Both eyelids of a dinosaur's head are moved by one small gearmotor. We need the arm on its shaft: one a head, 12 a year.

Datum is the shaft's axis. The shaft is 6 mm with a flat 2.5 from the axis, and ends 14 in front of the motor's mounting face. It turns one way all round at 30 rpm, with 0.5 N m, and 1 N m at its peak. The motor is screwed to the back of a 5 mm plate; its four screw heads on the plate's front, the nearest 12 from the axis, reach 6.65 in front of the mounting face.

Two flat links share one pin, 10 from the axis. The pin is a shoulder screw with an M3 thread 7 long, put in from the front. While the eyes are open the pin points to the figure's left.

An 8 mm proximity sensor must then see steel. It stands straight above the shaft at a radius of 25, looks forward, and its face is 7 in front of the mounting face. It senses up to 2 mm. Damp air.

Putting the pin and the sensor's target on one piece fixes the angle between them for good, so nobody has to set it. The crank is therefore an L: an arm of 10 for the pin, and at right angles a vane that reaches 25 and ends in a 10 mm round, wider than the sensor's 8 mm face.

It is 6 mm S355, cut by laser, then drilled, reamed and tapped, and zinc-plated against the damp. With its front flush with the shaft's end, the back runs 8 in front of the mounting face, which leaves a gap of 1 mm to the sensor, half of its range.

The thickness also gives the pin 6 mm of M3 thread and leaves room for an M3 set screw from the side, which presses on the shaft's flat. The pin's thread is 1 mm longer than the crank is thick, and its tip would pass the motor's screw heads with 7 - 6.65 = 0.35 mm to spare, which the plate's tolerance can use up. So the thread is cut to 6 mm before it goes in, which leaves 1.35 mm.

At the motor's peak the pin sees 1 / 0.010 = 100 N while the links stand square to the arm. That is not its upper limit: near both ends of the lids' travel the links come almost into line with the arm, and a lid that jams there loads the pin harder, with 100 / sin 30° = 200 N at 30 degrees from line and more beyond. The hub has a radius of 8, so 5 mm of steel surrounds the bore.

The part in build123d (millimetres):

```python
"""Lid crank. Its vane stands before the home sensor while the eyes are open.

Drawn upside down: x points to the figure's right, y down and z forward, from the crank's back, 8 in front of the motor's mounting face.
"""

import math
from itertools import pairwise
from build123d import *

BASED = (Align.CENTER, Align.CENTER, Align.MIN)
LIGHT_PLATE = 6
LID_VANE = 25  # radius at which the home sensor sees the lids' crank
LID_CRANK = 10


def polar(radius, angle):
    return Vector(radius * math.cos(math.radians(angle)), radius * math.sin(math.radians(angle)))


def lobes(*chains):
    """The outline round chains of circles (x, y, radius), each joined to the next by its tangents."""
    with BuildSketch() as face:
        for chain in chains:
            for x, y, radius in chain:
                with Locations((x, y)):
                    Circle(radius)
            for (x0, y0, r0), (x1, y1, r1) in pairwise(chain):
                way, spread = math.degrees(math.atan2(y1 - y0, x1 - x0)), math.degrees(math.acos((r0 - r1) / math.hypot(x1 - x0, y1 - y0)))
                a, b = Vector(x0, y0), Vector(x1, y1)
                Polygon(a + polar(r0, way - spread), b + polar(r1, way - spread), b + polar(r1, way + spread), a + polar(r0, way + spread), align=None)
    return face.sketch


def plate(shape, thickness, *holes):
    """A cut plate; holes: a diameter and its places."""
    with BuildPart() as piece:
        extrude(shape, amount=thickness, dir=(0, 0, 1))
        for diameter, places in holes:
            with Locations(*places):
                Hole(diameter / 2)
    return piece.part


ORIGIN = [(0, 0)]

with BuildPart() as piece:
    add(plate(lobes([(0, -LID_VANE, 5), (0, 0, 8), (-LID_CRANK, 0, 5)]), LIGHT_PLATE, (6, ORIGIN), (3, [(-LID_CRANK, 0)])))
    with Locations(Location((0, 0, LIGHT_PLATE / 2), (0, 90, 0))):
        Cylinder(1.5, 9, align=BASED, mode=Mode.SUBTRACT)  # set screw, on the shaft's flat

result = piece.part
```
